- Keeps two rod seals apart inside a silicone valve and lets the silicone in between them.
- Datum: top of the lower seal. The upper seal's underside lies 100 mm above it.
- Valve bore: 12 mm. Both seals are 6 x 12 mm.
- A 6 mm stem slides 5 mm up and down through the middle and must not be touched.
- Silicone enters from the side, 73 mm up, and leaves downward past the stem. The valve's hole there is 9.7 mm wide; a fitting with a 6 mm bore fills it up to 6 mm from the valve's axis.
- 6 bar inside and out. Pressure pushes the seals outward, away from this piece; it only holds them when the pressure is off.
- It drops in from above, out of sight, and must work however it is turned.
- Stripped for cleaning.
- 300 a year.

Since pressure acts on both faces and pushes the seals away, the sleeve needs hardly any strength. A 1.5 mm wall is plenty. Drawn stainless tube isn't stocked at 11.5 x 8.5 mm, so 12 x 8 mm tube is turned down to 11.5, drilled out to 8.5 and faced to 100 mm. It has 0.25 mm of play a side in the valve, so it slides out for cleaning. Its end faces still bear on the seals' outer part.

Between the 8.5 mm bore and the 6 mm stem, 28 mm² stays open for the silicone.

The fitter can't see which way it faces. Two 5 mm holes drilled right across, at right angles, give four ports at 73 mm. At the worst angle the inlet lies midway between two of them. Their centres are then 4.1 mm off its middle, inside its half width of 4.9, so more than half of each port faces the hole. The silicone reaches them through the gap between the fitting's flat end and the round sleeve, 1.1 mm deep at the edge of the fitting's bore.

The part in CadQuery (millimetres):

```python
"""Valve sleeve."""

import cadquery as cq

VALVE_L = 126
INLET_Z = 522
VALVE_OUTLET = 8.5
VALVE_SEAT = 4
CYLINDER_PLATE_T = 8
BLOCK_Z = 390
BLOCK_H = 50
VALVE_Z = BLOCK_Z + BLOCK_H

SEAL_L = 5
CYLINDER_Z = VALVE_Z + VALVE_L + CYLINDER_PLATE_T
GLAND_L = 20
GLAND_Z, SLEEVE_Z = CYLINDER_Z - GLAND_L, VALVE_Z + VALVE_SEAT + SEAL_L
SLEEVE_D, SLEEVE_L, SLEEVE_PORT = 11.5, GLAND_Z - SEAL_L - SLEEVE_Z, 5

# keeps the two seals apart; one of its four ports always faces the inlet
sleeve = cq.Workplane("XY").circle(SLEEVE_D / 2).circle(VALVE_OUTLET / 2).extrude(SLEEVE_L)
for plane in ("YZ", "XZ"):
    port = (
        cq.Workplane(plane, origin=(0, 0, INLET_Z - SLEEVE_Z))
        .circle(SLEEVE_PORT / 2)
        .extrude(SLEEVE_D, both=True)
    )
    sleeve = sleeve.cut(port)

result = sleeve
```
